The head of an excavator's sorting grapple is an inverted U of plate with a floor across it, and the rotator hangs from that floor. Design the rib that stiffens the floor against the U. Two are used per tool, 600 a year.

Datum: the floor's top face, on the rotator's axis. The U's inner faces stand 142 mm to each side, and the underside of its top is 60 mm up. Its inside bends have a radius of 10 mm. The ribs run from side to side, with their middles 78 mm before and behind the axis. A 144 mm round opening in the U's top, on the axis, must stay clear for a hex key.

The rotator can pass on 11 kNm, which tips the floor about an axis parallel to the ribs. Mud and rain get in, and drain through open holes in the floor between the ribs, four of 8.5 mm and two of 28 mm.

The two ribs stand 156 mm apart, so 11 kNm becomes a pair of forces of 71 kN, or 35 kN at each end of each rib. That is shear in a flat plate, and a laser-cut blank with no bends does it.

I fill the whole space, 284 mm long and 60 mm high, so that floor and top work together as flanges. The upper corners are cut off by 12 mm at 45 degrees, which clears the 10 mm bends without any fitting by the welder. The cut leaves 48 mm of height at the ends, and that is the weakest section: with 6 mm of thickness, 35 kN / (6 x 48) = 122 MPa. S355 yields in shear at about 205 MPa.

At 6 mm the rib's inner face is 75 mm from the axis, 3 mm outside the opening. It has no holes.

The part in CadQuery (millimetres):

```python
"""Head rib. Ties the floor to the shell's top, and carries the rotator's bending moment.

Drawn lying flat: x runs from side to side, y is up from the floor's top face, and z = 0 is the inner face, 75 from the rotator's axis.
"""

import cadquery as cq

TOP_Z = 533
SEAT_WEB = 11
ROTATOR_H = 143
SHELL_W = 300
SHELL_T = 8
SHELL_TOP = 755
FLOOR_Z = TOP_Z + ROTATOR_H
HEAD_RIB_T = 6
HEAD_RIB_SNIPE = 12


y, high = SHELL_W / 2 - SHELL_T, SHELL_TOP - SHELL_T - FLOOR_Z - SEAT_WEB
result = (
    cq.Workplane("XY")
    .rect(2 * y, high)
    .extrude(HEAD_RIB_T)
    .translate((0, high / 2, 0))
    .edges("|Z and >Y")
    .chamfer(HEAD_RIB_SNIPE)
)
```
